Fixed bottom plate of an outdoor positioner whose payload stands on six leaning legs. 25 a year. Angles are about its axis.

- **Leg feet:** six, 56 mm across, on the top face. They stand in pairs at 30°, 150° and 270°, 226 mm outward and 30.5 mm either side.
- **Each foot** takes four M5 × 25 screws from below, with 5.5 mm in the foot. Measured outward and away from its twin they sit at (0, −19), (±19, 1.5) and (0, 13). Two 4 mm dowels stand 5 mm proud at (14, 14) and (−14, −14).
- **Structure:** flat, under the whole underside. M8 bolts from above on a 492 mm circle and from below on 398 mm, 17.5° either side of each pair's direction.
- **Three boxes** at 90°, 210° and 330° cover radii 188 to 269 mm; M4 screws at radii 192 and 262 mm.
- **Load:** 900 N a foot, push or pull, 37° from upright.
- Opening at least 340 mm; mass under 10 kg; rain.

The boxes set the width of the land. A 376 mm opening and 550 mm outside take them whole, with 2 mm of metal left beside the inner M4 threads.

The underside lies on the structure, so the M5 heads must sink. At 25 mm thick, a 5.5 mm counterbore hides a 5 mm head and leaves 19.5 mm under it, which gives the 25 mm screw its 5.5 mm in the foot.

Dowel holes are 4.02 mm and 8 mm deep, a slip fit, so a leg returns to its place. The outer structure holes are 9 mm clearance holes; the inner ones are threaded M8 for bolts from below.

Aluminium 6061-T6 keeps the ring to about 8.5 kg: 126,500 mm² × 25 mm × 2.7 g/cm³. At 25 a year I cut it from plate, turn it and drill it, with no pattern to pay for. Nickel plating protects it from rain.

The part in FreeCAD (millimetres):

```python
"""Base ring."""

import FreeCAD as App
import Part
from FreeCAD import Vector

LOCATE = 0.02
PITCH = {2: 0.4, 2.5: 0.45, 3: 0.5, 4: 0.7, 5: 0.8, 8: 1.25}  # coarse threads
FINE = 1  # pitch of all larger threads
BASE_D, BASE_T, APERTURE = 550, 25, 376
PAIRS = (270, 30, 150)  # where the pairs of feet stand; the boxes lie midway
MOUNT_M, MOUNT_D, MOUNT_RS, MOUNT_ANGLE = 8, 9, (246, 199), 17.5  # outer holes clear M8, ISO 273; the inner, under the struts, are tapped for bolts from behind
FOOT_R = 226
FOOT_OFF = 30.5
FOOT_SCREWS = ((0, -19), (19, 1.5), (-19, 1.5), (0, 13))
FOOT_GRIP = 19.5
FOOT_HOLE = 5.5
FOOT_SINK = 10
FOOT_DOWELS = ((14, 14), (-14, -14))
FOOT_DOWEL_D = 4
DOWEL_DEEP = 8
BOXES = (210, 330, 90)
BOX_R = 227
BOX_M = 4
BOX_TAP = 12
BOX_SCREW_X = 35
DOWN = Vector(0, 0, -1)


def turned(a, x, y=0, z=BASE_T):
    return App.Rotation(Vector(0, 0, 1), a).multVec(Vector(x, y, z))


def polar(r, angles):
    return [turned(a, r) for a in angles]


def tap_drill(m):
    return round(m - PITCH.get(m, FINE), 2 if m < 3 else 1)


def drill_depth(m, thread):
    return thread + 2 * PITCH.get(m, FINE)


def hole(at, d, depth=BASE_T):
    return Part.makeCylinder(d / 2, depth, at, DOWN)


def tapped(at, m, thread):
    return [hole(at, m, thread), hole(at, tap_drill(m), drill_depth(m, thread))]


def on_feet(spots, z=BASE_T):
    return [turned(a, FOOT_R + x, hand * (FOOT_OFF + y), z) for a in PAIRS for hand in (-1, 1) for x, y in spots]


MOUNTS, INNER_MOUNTS = [[at for a in PAIRS for at in polar(r, (a - MOUNT_ANGLE, a + MOUNT_ANGLE))] for r in MOUNT_RS]
BOX_BOLTS = [at for side in (-1, 1) for at in polar(BOX_R + side * BOX_SCREW_X, BOXES)]

ring = Part.makeCylinder(BASE_D / 2, BASE_T)
ring = ring.cut(Part.makeCylinder(APERTURE / 2, BASE_T))

holes = [hole(at, MOUNT_D) for at in MOUNTS]
holes += [hole(at, MOUNT_M) for at in INNER_MOUNTS]
holes += [hole(at, FOOT_HOLE) for at in on_feet(FOOT_SCREWS)]
holes += [hole(at, FOOT_SINK) for at in on_feet(FOOT_SCREWS, BASE_T - FOOT_GRIP)]
holes += [hole(at, FOOT_DOWEL_D + LOCATE, DOWEL_DEEP) for at in on_feet(FOOT_DOWELS)]
for at in BOX_BOLTS:
    holes += tapped(at, BOX_M, BOX_TAP)

result = ring.cut(holes).removeSplitter()
Part.show(result)
```
